- Job: a socket at each side of a walk-behind lifter's chassis for a removable outrigger. The outrigger carries only when the machine leans.
- Datum: the machine's middle plane.
- Chassis: two upright side plates, outer faces at ±235 mm. The part passes through both.
- Outriggers: 70 mm square bars, pushed in from each side and held over at least 200 mm. Each has an 11 mm locking hole in its top wall, 85 mm from its inner end; this hole must come to rest at ±348 mm.
- Load: up to 300 kg on a castor 838 mm from the middle.
- Room: inside the tyres' outer flanks at ±648 mm.
- Outdoors, with mud and rain. 150 a year.

The part is a long square socket, so I take it straight from stock: S355 hollow section, 80 × 80 × 4 mm, sawn to 1,026 mm. Its 72 mm inside leaves 1 mm on each side of the bar, but only nominally. At the limits of EN 10219 the inside can shrink to 79.2 − 2 × 4.4 = 70.4 mm and the bar grow to 70.7 mm, and the stock has a weld bead inside. So the tube must be ordered with its inner bead removed, and each end must take a 71.5 mm square gauge, rounded like the bar, 250 mm deep before the tube is used. That leaves the largest bar 0.8 mm in all for paint and dirt.

The bar's inner end lies at 348 − 85 = 263 mm. Ending the tube at 513 mm therefore holds 250 mm of bar, and still stays inside the tyres.

The castor load bends the tube most at the side plate: 2,943 N × 0.603 m = 1.77 kNm. On a section modulus of about 27.8 cm³ that is 64 MPa, so it needs no reinforcement.

One M10 thread in the top wall at each ±348 mm takes a screw whose tip drops into the bar's hole. It locks the bar without a loose pin. One continuous tube also keeps both sockets in line.

The part in OpenSCAD (millimetres):

```openscad
// Cross tube.

$fn = 96;

SIDES = [-1, 1];
CROSS_W = 80;
CROSS_WALL = 4;
OUTRIGGER_X = 348;
OUTRIGGER_Y = [345, 1010];
OUTRIGGER_BOLTS = [430, 780];
SOCKET_L = 250;
eps = 0.01;

module rounded_rect(w, h, r) {
    offset(r = r) square([w - 2 * r, h - 2 * r], center = true);
}

// Cold-formed hollow section, EN 10219.
module box_section(w, h, wall) {
    difference() {
        rounded_rect(w, h, 2 * wall);
        rounded_rect(w - 2 * wall, h - 2 * wall, wall);
    }
}

// Built along z from the machine's middle plane, with +y up. An outrigger's peg screw, run into the top wall, holds it in its socket.
module cross_tube() {
    half = OUTRIGGER_X - OUTRIGGER_BOLTS[0] + OUTRIGGER_Y[0] + SOCKET_L;
    difference() {
        linear_extrude(height = 2 * half, center = true)
            box_section(CROSS_W, CROSS_W, CROSS_WALL);
        for (s = SIDES)
            translate([0, CROSS_W / 2 + eps, s * OUTRIGGER_X])
                rotate([90, 0, 0])
                    cylinder(d = 10, h = CROSS_WALL + 2 * eps);
    }
}

cross_tube();
```
